- Gives the thumb a first stop in a pipette's plunger, then yields by 2.5 mm to blow out the last drop. Heights in mm from the top of a fixed flange.
- Flange: 9.6 hole. It ends the blow-out.
- Spring on the flange: 15 outside, 12.6 inside, 17.5 long when free, 2.3 N/mm. It should hold this part up with 12 to 13 N.
- Nut above, turned only to calibrate, foot at 26.5, 11.8 bore, 16 outside: this part rests against it.
- Plunger: a nose of 9.3, tapering thinner downward, then a shoulder 11.3 across and a stem widening to 11.8. The shoulder starts at 28.5 and must land after 15 of travel. Each mm of error there is 67 µL.
- Housing bore: 15.5 at the flange, 15.95 at 22.5.
- Worst push: 35 N.
- Yearly need: 100,000.

The plunger must land 13.5 mm above the flange, but the part is pressed up against a nut at 26.5 mm. That makes it a cup: a rim up to the nut, a floor 13 mm lower, and a tail below the floor.

- **Tail:** it ends 2.5 mm above the flange, which sets the blow-out. It is 11.8 to 12 mm across, so it fits inside the spring. The plunger's shoulder lands right above its wall, and the push goes straight down. Over the flange it bears on about 37 mm², so 35 N gives 0.9 MPa.
- **Spring seat:** the floor is 1.5 mm thick, so the spring is 12 mm long and pushes with 5.5 x 2.3 = 12.7 N.
- **Cup:** 12.1 mm inside clears the stem; 15.2 to 15.5 mm outside clears the housing.

It is moulded in acetal, which slides on its neighbours without grease. One core forms the whole inside, floor included, so the parting line doesn't touch the 13 mm from rim to floor. What error remains there can be trimmed at the nut.

The part in CadQuery (millimetres):

```python
"""Stop sleeve, drawn from its foot: z = 0 is 2.5 above the flange's top. The heights in the constants have that top at 94."""

from math import radians, tan
import cadquery as cq

DRAFT = 0.55
PITCH = 0.75
BLOW_OUT = 2.5
STROKE = 20 * PITCH
FLANGE = (92, 94)
CAL_FOOT = 120.5
NOSE_HOLE = 9.6
LANDING = CAL_FOOT + 2
STOP_FOOT, STOP_FLOOR = FLANGE[1] + BLOW_OUT, LANDING - STROKE
STOP_SEAT = STOP_FLOOR - 1.5


def taper(length):
    """What draft adds to a diameter over this length."""
    return 2 * length * tan(radians(DRAFT))


seat, floor, top = (z - STOP_FOOT for z in (STOP_SEAT, STOP_FLOOR, CAL_FOOT))
outline = [(NOSE_HOLE - 0.3, 0), (11.8, 0), (11.8 + taper(seat), seat), (15.2, seat), (15.2 + taper(top - seat), top),
           (12.1 + taper(top - floor), top), (12.1, floor), (NOSE_HOLE - 0.3 + taper(floor), floor)]

sleeve = (
    cq.Workplane("XZ")
    .polyline([(d / 2, z) for d, z in outline])
    .close()
    .revolve(360, (0, 0), (0, 1))
    # the inner corners under the seat and at the floor
    .edges(cq.selectors.RadiusNthSelector(3) + cq.selectors.RadiusNthSelector(4))
    .fillet(0.3)
)

result = sleeve
```
